Please design the lower half of a turning joint in a leg prosthesis: it sits on the knee's pyramid and lets the thigh side rotate when a lock is released. Heights are from its lower mouth, on the axis.

Below: a dome of 25 mm radius, centred 18.8 mm under the mouth. Its pyramid stands from 3.2 to 14.2 mm, 16 mm across the top, with flanks undercut by 14 degrees. The system's four M8 set screws press square on the flanks, 6.5 mm above the pyramid's foot, at 15 N m.

Above: a disc of 38.8 mm turns between 22.5 and 26.4 mm, kept down by an M42 x 1 ring that ends at 32.

Lock: a bolt 7 wide and 9 high, standing from 16.3 mm, lies 8 to 17 mm off the axis and moves 5 mm inward. Its 4.9 mm stem runs radially at 19 mm; its 4.5 mm spring ends 6 mm beyond the axis. The button's frame, 25 mm wide and 12.8 high, needs a flat 20.5 mm out at the stem's height.

Loads: 210 N m bending, 45 N m twist. Sweat and rain. 150 a year.

Set screws, a bearing cup and a lock slot all load this piece locally, and it gets wet, so it is 420 stainless steel: turned from both ends, milled, tapped, then hardened.

The lower mouth is a spherical seat of 25 mm radius, which lets the fitter tilt the joint on the dome. The four M8 holes slope by 14 degrees, square to the flanks, so the screws pull the pyramid into its seat. The outside widens from 37 to 47 mm to give them thread.

A floor 7 mm thick parts the pyramid's pocket from the 39 mm cup. The lock fits in that floor: a slot 7.12 mm wide, with 0.06 mm of play a side because hardening moves it, and a 5 mm bore for stem and spring. Under the slot 0.7 mm of floor remains, which only closes the pocket.

Above the cup a rounded relief ends the M42 x 1 thread.

The model, in CadQuery:

```python
"""Rotator body."""

import math
import cadquery as cq

EDGE = 0.3  # chamfer on square turned edges

DOME_R, LAND_D, MOUTH_D, POCKET_D, POCKET_DEPTH = 25, 24, 33, 27, 15.5
PYRAMID_W = 16
PYRAMID_H = 11
FLANK = 14
GRIP_H = 6.5


def dome(d):
    return math.sqrt(DOME_R ** 2 - d * d / 4)


LAND_H, MOUTH_H = dome(LAND_D), dome(MOUTH_D)
SLOPE = math.radians(FLANK)
NECK_W = PYRAMID_W - 2 * PYRAMID_H * math.tan(SLOPE)
GRIP_R = NECK_W / 2 + GRIP_H * math.tan(SLOPE)
GRIP_D = 8
GRIP_REACH = 18.2

ROTATOR_D = 47
ROTATOR_H = 32
CUP_D = 39
CUP_Z = 22.5
RING_Z = 26.5
RING_THREAD = 42
LOCK_Z = 19
LOCK_Y = -17
LOCK_TRAVEL = 5
LOCK_STEM = 5
LOCK_W = 7
LOCK_FOOT = 16.3
LOCK_PLAY = 0.06
STEM_END, LOCK_FLOOR = -8, 6
BEZEL_H = 13
BEZEL_Y = -20.5
RELIEF_D = 42.3
RELIEF_R = 0.5  # rounded as in DIN 76


def turned_body():
    """The half section (radius, z), up the outside and down the inside, revolved."""
    relief_x = RELIEF_D / 2 - RELIEF_R
    bend = RELIEF_R * math.sqrt(0.5)
    seat_d = (MOUTH_D + POCKET_D) / 2
    return (
        cq.Workplane("XZ")
        .moveTo(37 / 2, 0)
        .lineTo(ROTATOR_D / 2, 14)
        .lineTo(ROTATOR_D / 2, ROTATOR_H - EDGE)
        .lineTo(ROTATOR_D / 2 - EDGE, ROTATOR_H)
        .lineTo(RING_THREAD / 2 + EDGE, ROTATOR_H)
        .lineTo(RING_THREAD / 2, ROTATOR_H - EDGE)
        .lineTo(RING_THREAD / 2, 28.2)
        .lineTo(RELIEF_D / 2, 28)
        .lineTo(RELIEF_D / 2, RING_Z + RELIEF_R)
        .threePointArc((relief_x + bend, RING_Z + RELIEF_R - bend), (relief_x, RING_Z))
        .lineTo(CUP_D / 2 + EDGE, RING_Z)
        .lineTo(CUP_D / 2, RING_Z - EDGE)
        .lineTo(CUP_D / 2, CUP_Z)
        .lineTo(0, CUP_Z)
        .lineTo(0, POCKET_DEPTH)
        .lineTo(POCKET_D / 2, POCKET_DEPTH)
        .lineTo(POCKET_D / 2, dome(POCKET_D) - MOUTH_H)
        .threePointArc((seat_d / 2, dome(seat_d) - MOUTH_H), (MOUTH_D / 2, 0))
        .close()
        .revolve(360, (0, 0, 0), (0, 1, 0))
    )


rotator = turned_body()

# flat for the bezel
bezel_flat = (
    cq.Workplane("XY")
    .box(40, 30 + BEZEL_Y, BEZEL_H, centered=(True, False, True))
    .translate((0, -30, LOCK_Z))
)
rotator = rotator.cut(bezel_flat)

# slot for the lock, open to the cup
slot_end = STEM_END + LOCK_TRAVEL + 0.5
slot_floor = LOCK_FOOT - LOCK_PLAY
lock_slot = (
    cq.Workplane("XY")
    .box(LOCK_W + 2 * LOCK_PLAY, slot_end - LOCK_Y, CUP_Z - slot_floor, centered=(True, False, False))
    .edges("|Z")
    .fillet(1.6)
    .translate((0, LOCK_Y, slot_floor))
)
rotator = rotator.cut(lock_slot)

# flat-bottomed bore for the lock's stem
lock_bore = (
    cq.Workplane("XZ", origin=(0, BEZEL_Y, LOCK_Z))
    .circle(LOCK_STEM / 2)
    .extrude(-(LOCK_FLOOR - BEZEL_Y))
)
rotator = rotator.cut(lock_bore)

# Four M8 holes square to the pyramid's flanks, through the wall into the pocket
grip_start = (
    GRIP_R + GRIP_REACH * math.cos(SLOPE),
    0,
    LAND_H + GRIP_H - MOUTH_H - GRIP_REACH * math.sin(SLOPE),
)
grip_plane = cq.Plane(origin=grip_start, xDir=(0, 1, 0), normal=(-math.cos(SLOPE), 0, math.sin(SLOPE)))
grip_hole = cq.Workplane(grip_plane).circle(GRIP_D / 2).extrude(GRIP_REACH - 3)
for angle in (0, 90, 180, 270):
    rotator = rotator.cut(grip_hole.rotate((0, 0, 0), (0, 0, 1), angle))

result = rotator
```
